A pool robot's lid needs a catch that a wet finger can release with less than 12 N and about 5 mm of travel. Heights z count from the pool floor, y from the robot's middle. The lid hinges at y = 18, z = 195. Its 2.5 mm skin has an oval window, 46.7 × 10.7 mm, centred at z = 175, where the outside lies at y = 136 and slopes at about 45°. The catch mounts on two posts at x = ±30, y = 154.5, whose tops are at z = 98.5 and have 2.8 mm pilot holes. It has to stay inside an end panel, whose inner face is at y = 166 near the posts and y = 146 at z = 160, and outside y = 120 below z = 168, where a basket sits. Pulling on the shut lid must not free it. We need 20,000 a year for chlorinated water.

One piece can be foot, spring and finger pad, if the material springs back for years in water. Acetal does, and it moulds well. It must be the copolymer: chlorine attacks acetal, slowly at the few milligrams per litre of a pool, and the homopolymer sooner.

The tongue is 36 mm wide, 3 mm thick and about 72 mm long from its root to the pad's middle. On a rigid foot, 5 mm of travel would take 3 × 2,600 × 81 × 5 / 72³ = 8.5 N, or 0.6 mm per newton. The foot gives too: on each side about 8 mm of it, 15.5 × 3 mm in section, twists between tongue and screw, which adds about 0.2 mm per newton at the pad. So the force is about 5 / 0.8 = 6 N, and the root sees 6 × 72 / 54 = 8 MPa, which is low for so short a load.

The tongue leans in from y = 145 at its root to 131 under the pad. A pull on the lid pushes the pad up, inboard of the root, and that turns it outward, deeper into the window.

The pad fills the window with about 0.3 mm of play all round, stands 0.5 mm proud and is hollow behind. The mould opens along y. The screw slots in the foot are therefore open at the front, and need no slide.

The model, in CadQuery:

```python
"""Catch."""

import math
import cadquery as cq

FINE = 0.7  # draft on ribs, in bores and on faces that fit
CLEAR = 3.8
SKIRT_Z = 86
HOOD_SIDE = (167, 201)  # half length and top at the robot's sides, x = ±182
HOOD_MIDDLE = (170, 207)
HOOD_LEAN = 12
HOOD_FULLNESS = 3
PAD_Z, PAD = 175, (46, 10)  # finger pad of the catch
PAD_BACK = 121.5
TONGUE_Y, TONGUE_T, TONGUE_W = (145, 131), 3, 36  # at its root and under the pad: it leans in, so a pull on the lid draws the pad into its window
CATCH_Z, CATCH_SCREW = 98.5, (30, 154.5)
FRAME_X = 180


def both(x, y):
    """A place and its mirror image in x."""
    return [(-x, y), (x, y)]


def arch(x, half, foot, top, lean=HOOD_LEAN, fullness=HOOD_FULLNESS, below=0):
    """A full arch that stands on foot and leans in from there; below carries it on under the foot."""
    points = []
    for k in range(13):
        way = math.pi * k / 12
        reach = (abs(math.cos(way)) ** fullness + abs(math.sin(way)) ** fullness) ** (-1 / fullness)
        rise = reach * math.sin(way)
        points.append(((half - lean * rise) * reach * math.cos(way), foot + (top - foot) * rise))
    tangents = [cq.Vector(-lean, way * (top - foot), 0).normalized() for way in (1, -1)]
    return (
        cq.Workplane("YZ", origin=(x, 0, 0))
        .spline(points, tangents=tangents, scale=False)
        .lineTo(-half, foot - below)
        .lineTo(half, foot - below)
        .close()
        .val()
    )


def hood(inset=0):
    """The body under lids and end panels, inset from their outside."""
    rows = ((-FRAME_X - 2, HOOD_SIDE), (0, HOOD_MIDDLE), (FRAME_X + 2, HOOD_SIDE))
    return cq.Solid.makeLoft([arch(x, half - inset, SKIRT_Z, top - inset, below=10) for x, (half, top) in rows])


def finger_pad(grow, inset):
    """The finger pad, larger by grow, from its back to the inset hood."""
    return (
        cq.Workplane("ZX", origin=(0, PAD_BACK, PAD_Z))
        .slot2D(PAD[0] + grow, PAD[1] + grow, 90)
        .extrude(26, taper=FINE)
        .intersect(cq.Workplane(obj=hood(inset)))
    )


CATCH_BACK = ((TONGUE_Y[0], CATCH_Z), (TONGUE_Y[0], CATCH_Z + 5), (TONGUE_Y[1], PAD_Z - PAD[1] / 2 - 0.2), (PAD_BACK, PAD_Z + PAD[1] / 2 + 0.2))

root, knee, neck, top = CATCH_BACK

# the tongue, eased at its root
tongue = (
    cq.Workplane("YZ")
    .polyline([
        root,
        (root[0] + TONGUE_T + 2, root[1] + 2.5),
        (knee[0] + TONGUE_T, knee[1]),
        (neck[0] + TONGUE_T, neck[1]),
        (neck[0] + TONGUE_T, neck[1] + 1),
        (neck[0] - 1, neck[1] + 1),
        neck,
        knee,
    ])
    .close()
    .extrude(TONGUE_W / 2, both=True)
)
behind = (
    cq.Workplane("YZ")
    .polyline([neck, top, (top[0] - 5, top[1]), (top[0] - 5, neck[1])])
    .close()
    .extrude(PAD[0], both=True)
)
flange = (
    cq.Workplane("ZX", origin=(0, root[0], CATCH_Z + 1.5))
    .rect(3, 2 * CATCH_SCREW[0] + 14)
    .extrude(CATCH_SCREW[1] + 6 - root[0], taper=FINE)
)
screw_slots = (
    cq.Workplane("XY", origin=(0, 0, CATCH_Z - 1))
    .pushPoints(both(CATCH_SCREW[0], CATCH_SCREW[1] + 5))
    .slot2D(10 + CLEAR, CLEAR, 90)
    .extrude(5)
)

catch = (
    finger_pad(0.4, -0.5)
    .cut(finger_pad(-3.2, 1.5))
    .union(tongue)
    .cut(behind)
    .union(flange)
    .cut(screw_slots)
)

result = catch
```
